Here is the piece that touches the fruit: one of three soft fingers on a gripper, holding mixed shapes 50 to 90 mm across without bruising them. Origin at the finger's pivot, y up, -x toward the fruit.

Two plates, 22 mm apart, clamp the root. Sleeves 6 mm across and 22 mm long cross it at y = -16, 10.8 mm either side of x = -3.2. The plates have bolt holes every 7.2 mm along that row, and the finger must also fit one pitch further out. A round post end of 4.8 mm radius sits at the pivot, and a link's round end of the same radius turns at x = -18, y = -1.5.

The tip should reach 105 to 115 mm below the pivot. Closed, three tips meet 120 degrees apart, about 5 mm from the centre, so stay under 18 mm wide there.

The fruit presses with up to 20 N at y = -71. The finger should wrap round it, not just bend away. It's wiped daily and replaced when worn. 1,500 a year; we can take on one forming tool.

To wrap round fruit, the finger is a hollow wedge: two skins that meet at the tip, joined by ribs. Pressed on its face, it curves toward the load at both ends. At 1,500 a year it is moulded in TPU.

The skins thin from 2.5 mm at the root to 1.6 mm at the tip. Of six ribs, the upper four are 2.8 mm bars with 1.2 mm hinges at the ends; the last two have no room for a bar and are thin throughout. I estimate 9 mm of bending for 5 N at the fourth rib, to be tested.

The windows are cored from both sides with 1° of draft, so every wall is thickest at mid-width. Width falls from 22 mm at the root to 14 mm at the tip.

Four 6 mm holes in the root allow both settings. Sleeves take the bolts' clamping, and pockets above the holes lighten the thick root. Dots 0.3 mm high roughen the gripping face.

The model, in CadQuery:

```python
"""Finger. x = 0 is its centre line, 3.2 mm from the pivot toward the fruit; y = 0 is level with the pivot."""

from math import cos, radians, sin, tan
import cadquery as cq

PLATE_GAP = 22  # between the two plates that hold the root
ROW_Y = -16
ROW_PITCH = 7.2
ROW_COUNT = 4
ROOT_SLEEVE_D = 6
ROW_X = [(k - (ROW_COUNT - 1) / 2) * ROW_PITCH for k in range(ROW_COUNT)]
FINGER_TOP, ROOT_FOOT, TIP_Y, TIP_R = -7, -21, -106.7, 2.3  # TIP_Y: centre of the round tip
FLANK_ANGLE = 9.7
ROOT_W, TIP_W, FINGER_EDGE_R, ROOT_EDGE_R = PLATE_GAP, 14, 0.7, 1.5
SKIN_ROOT, SKIN_TIP = 2.5, 1.6
RIB_FIRST, RIB_PITCH, RIB_COUNT, STIFF_RIBS = -34, 12.3, 6, 4
RIB_T, HINGE_T, HINGE_L, RIB_RAMP = 2.8, 1.2, 4.4, 1
WINDOW_R, CORE_R, DRAFT = 0.8, 0.5, 1  # CORE_R: in the tip and in the root's pockets
CORE_POCKET, CORE_WEB = (-11.4, -8.8), 1.8  # the root is cored above the bolts, down to a web
DOT_FIRST, DOT_PITCH, DOT_BALL_R, DOT_H = -12, 3.6, 1.1, 0.3
DOT_ROWS = [5] * 5 + [4] * 12 + [3] * 9  # dots in each row, from the root down
DOT_SPAN_ROOT, DOT_SPAN_TIP = 14.6, 8


def swung(point, angle):
    """The point turned anticlockwise about the origin by angle, in degrees."""
    a = radians(angle)
    return point[0] * cos(a) - point[1] * sin(a), point[0] * sin(a) + point[1] * cos(a)


def flank(y):
    """Half the finger's depth at y."""
    return TIP_R / cos(radians(FLANK_ANGLE)) + (y - TIP_Y) * tan(radians(FLANK_ANGLE))


def inside(y):
    """Half the room between the skins at y; they thin toward the tip."""
    return flank(y) - SKIN_TIP - (SKIN_ROOT - SKIN_TIP) * (y - TIP_Y) / (ROOT_FOOT - TIP_Y)


def half_width(y):
    """The root is parallel between the plates; below it the finger narrows."""
    return min(ROOT_W, TIP_W + (ROOT_W - TIP_W) * (y - TIP_Y + TIP_R) / (ROOT_FOOT - TIP_Y + TIP_R)) / 2


def rib_face(k, side):
    """The right half of rib k's upper (1) or lower (-1) face, from the middle to the skin: a stiff bar, then a thin hinge."""
    y = RIB_FIRST - k * RIB_PITCH
    hinge, bar, end = y + side * HINGE_T / 2, y + side * RIB_T / 2, inside(y) - HINGE_L
    return ([(end - RIB_RAMP, bar), (end, hinge)] if k < STIFF_RIBS else []) + [(inside(hinge), hinge)]


def outline(points):
    """The closed outline through the points, level with the root's side."""
    return cq.Wire.makePolygon([(x, y, PLATE_GAP / 2) for x, y in points], close=True)


def finger_windows():
    roofs = [[(inside(ROOT_FOOT), ROOT_FOOT)]] + [rib_face(k, -1) for k in range(RIB_COUNT)]
    floors = [rib_face(k, 1) for k in range(RIB_COUNT)] + [[(inside(TIP_Y), TIP_Y - CORE_R)]]
    windows = []
    for roof, floor in zip(roofs, floors):
        right = floor + roof[::-1]
        window = outline(right + [(-x, y) for x, y in right[::-1]])
        corners = [v for v in window.Vertices() if v.Y > TIP_Y and abs(v.X) > inside(v.Y) - WINDOW_R]
        window = window.fillet2D(WINDOW_R, corners)
        foot = [v for v in window.Vertices() if v.Y < TIP_Y]
        if foot:
            window = window.fillet2D(CORE_R, foot)
        windows.append(window)
    return windows


def core(mouth, depth):
    """A core that narrows with the draft from its mouth down to depth."""
    end = mouth.offset2D(-depth * tan(radians(DRAFT)), "intersection")[0]
    return cq.Solid.makeLoft([mouth, end.translate(cq.Vector(0, 0, -depth))], True)


def finger_blank():
    """The finger's outside, with the dots on its gripping face (-x)."""
    crown = ROOT_W / 2 * tan(radians(DRAFT))
    touch = swung((TIP_R, 0), -FLANK_ANGLE)
    top, tip = FINGER_TOP + 1, TIP_Y - TIP_R - 1
    side = [(y, half_width(y)) for y in (FINGER_TOP - crown, ROOT_FOOT, tip)]
    side_view = (
        cq.Workplane("YZ", origin=(-2 * flank(top), 0, 0))
        .polyline([(y, -z) for y, z in side[::-1]] + [(FINGER_TOP, 0)] + side)
        .close()
        .extrude(4 * flank(top))
    )
    # The root's two upper edges are rounded
    shoulders = (
        cq.Workplane("XY", origin=(0, 0, -ROOT_W))
        .polyline([
            (-flank(tip) - 1, tip - 1),
            (flank(tip) + 1, tip - 1),
            (flank(FINGER_TOP) + crown, FINGER_TOP + crown),
            (-flank(FINGER_TOP) - crown, FINGER_TOP + crown),
        ])
        .close()
        .extrude(2 * ROOT_W)
        .edges("|Z and >Y")
        .fillet(ROOT_EDGE_R)
    )
    sunk = swung((DOT_BALL_R - DOT_H, 0), FLANK_ANGLE)
    dots = []
    for row, count in enumerate(DOT_ROWS):
        y = DOT_FIRST - row * DOT_PITCH * cos(radians(FLANK_ANGLE))
        span = DOT_SPAN_ROOT + (DOT_SPAN_TIP - DOT_SPAN_ROOT) * row / (len(DOT_ROWS) - 1)
        dots += [(sunk[0] - flank(y), y + sunk[1], span * (k / (count - 1) - 0.5)) for k in range(count)]
    return (
        cq.Workplane("XY", origin=(0, 0, -ROOT_W))
        .moveTo(touch[0], TIP_Y + touch[1])
        .lineTo(flank(top), top)
        .lineTo(-flank(top), top)
        .lineTo(-touch[0], TIP_Y + touch[1])
        .threePointArc((0, TIP_Y - TIP_R), (touch[0], TIP_Y + touch[1]))
        .close()
        .extrude(2 * ROOT_W)
        .intersect(side_view)
        .edges("not |X")
        .filter(lambda e: abs(e.Center().z) > TIP_W / 2 - FINGER_EDGE_R)
        .fillet(FINGER_EDGE_R)
        .intersect(shoulders)
        .union(cq.Workplane("XY").pushPoints(dots).sphere(DOT_BALL_R, combine=False))
    )


low, high = CORE_POCKET
pocket = outline([(inside(low), low), (inside(high), high), (-inside(high), high), (-inside(low), low)])
pocket = pocket.fillet2D(CORE_R, pocket.Vertices())
half_cores = [core(window, PLATE_GAP / 2) for window in finger_windows()]
half_cores.append(core(pocket, (PLATE_GAP - CORE_WEB) / 2))
cores = cq.Workplane(obj=cq.Compound.makeCompound(half_cores)).mirror("XY", union=True)

finger = (
    finger_blank()
    .cut(cores)
    .copyWorkplane(cq.Workplane("XY", origin=(0, 0, PLATE_GAP / 2)))
    .pushPoints([(x, ROW_Y) for x in ROW_X])  # four holes, so that the finger can be set one hole further out
    .hole(ROOT_SLEEVE_D)
)

result = finger
```
